Two small catches swing on this pin in the fork of a plastic plunger. The fork's cheeks are acetal, 2.5 mm thick, with outer faces 11.6 mm apart and a 2.6 mm hole through both. The catches between them have 2.7 mm bores and must swing freely by their own weight, so the cheeks mustn't be drawn together.

The steady load is only 9.2 N (3.8 N from the springs, and 5.4 N because the crank presses the working catch off-centre and drags on it, at a dry friction of 0.2, so that it props its heel against the plunger), but the plunger snaps up against a stop at about 2 m/s at every pop, and the pin must never work its way out. It isn't taken apart for service. The toy gets wet now and then, and nothing is greased. Both ends are open to fit from the side. We build 30,000 toys a year, with one pin in each.

Since nobody will take it out again, a rivet is the simplest pin that can't work loose. It is headed from stainless wire, which stands the damp without plating.

The shank is 2.5 mm, a running fit in the catches' 2.7 mm bores. Strength doesn't decide that: 9.2 N over two sections of 4.9 mm² is 0.9 MPa in shear.

One end has a head 4.2 mm across and 1.3 mm high. The other is hollow, with a 1.6 mm bore, so that it rolls outward under a light force where a solid end would have to be hammered against plastic. It is set to a rim 3.8 mm across and 0.45 mm high. The length under the head stays at 11.6 mm, equal to the fork's width, so the cheeks aren't squeezed and the catches stay free.

CAD program (CadQuery, mm):

```python
"""Pivot pin."""

import cadquery as cq

PIN_D = 2.5
PIVOT_HEAD_D = 4.2
PIVOT_HEAD_H = 1.3
CLINCH_D, CLINCH_H, CLINCH_BORE_D, CLINCH_BORE_L = 3.8, 0.45, 1.6, 0.8  # the pin's hollow tail, rolled over
FORK_W = 6.6
CHEEK_T = 2.5
CHEEK_X = FORK_W / 2 + CHEEK_T

grip = 2 * CHEEK_X
pin = (
    cq.Workplane("XY")
    .circle(PIVOT_HEAD_D / 2)
    .extrude(PIVOT_HEAD_H)
    .faces("<Z")
    .workplane()
    .circle(PIN_D / 2)
    .extrude(grip)
    .faces("<Z")
    .workplane()
    .circle(CLINCH_D / 2)
    .extrude(CLINCH_H)
    .faces("<Z")
    .workplane()
    .hole(CLINCH_BORE_D, CLINCH_H + CLINCH_BORE_L)
)

# the neck, the head's rims and the rolled end of the tail
result = (
    pin.edges("%CIRCLE")
    .filter(lambda e: e.Center().z > -0.01 or e.Center().z < -grip - CLINCH_H / 2)
    .fillet(0.2)
)
```
